Twelve of these line the inside of a steel rotor cup and excite a generator's alternator, so 360,000 are needed a year.

- The cup's bore has a radius of 74.5 mm. The stator inside it has a radius of 70 mm and is 40 mm long. Keep an air gap of 1 mm.
- The poles are 30° apart and alternate.
- Each stator tooth is 8 mm wide and 40 mm long. It should receive about 0.47 mWb, which is 1.5 T.
- Speed up to 4,800 rpm.
- No lasting loss of magnetism at 150 °C.
- Damp outdoor air is blown through the rotor.
- The rotor is put together by hand.

Only 3.5 mm lies between air gap and cup, so the material must be strong for its thickness. I use sintered NdFeB in a grade made for 150 °C. Taking 1.17 T for its remanence, it gives about 1.17 x 3.5 / 4.5 = 0.91 T across the gap.

The piece is a curved tile as long as the stator. It spans 12°, or 14.9 mm at its inner face: 0.91 T x 595 mm² = 0.54 mWb. Leakage takes part of that, which leaves about the 0.47 mWb wanted. Filling more of the 30° would use more of a costly material and push the teeth toward saturation.

The outer face follows the cup with 0.03 mm left for glue. At speed the tile presses itself against the wall, so the glue is not what holds it out.

It is pressed through its thickness and sintered. Both curved faces are then ground, as a tile fresh from the furnace is not true enough for 0.03 mm of glue. Last it is plated with 12 µm of nickel, because bare NdFeB rusts. It is magnetised only in the finished rotor, as loose live magnets would snap together in the hand.

CAD program (OpenSCAD, mm):

```openscad
// Magnet, drawn on +x. Y is the rotor's axis; the origin lies on it, 56 mm beyond one end of the stator.

$fn = 96;

STATOR_D = 140;
STATOR_Y = [-96, -56];
AIR_GAP = 1;
MAGNET_T = 3.5;
MAGNET_ARC = 12;
CUP_R = STATOR_D / 2 + AIR_GAP + MAGNET_T;

function polar(r, angle) = [r * cos(angle), r * sin(angle)];

function arc(r, start, end) = [for (i = [0 : $fn]) polar(r, start + (end - start) * i / $fn)];

module sector(r0, r1, start, end) {
    polygon(concat(arc(r1, start, end), arc(r0, end, start)));
}

// A sketch in (x, z), extruded along Y from start to end.
module pad_y(start, end) {
    translate([0, end, 0])
        rotate([90, 0, 0])
            linear_extrude(height = end - start)
                children();
}

pad_y(STATOR_Y[0], STATOR_Y[1])
    sector(CUP_R - MAGNET_T, CUP_R - 0.03, -MAGNET_ARC / 2, MAGNET_ARC / 2);
```
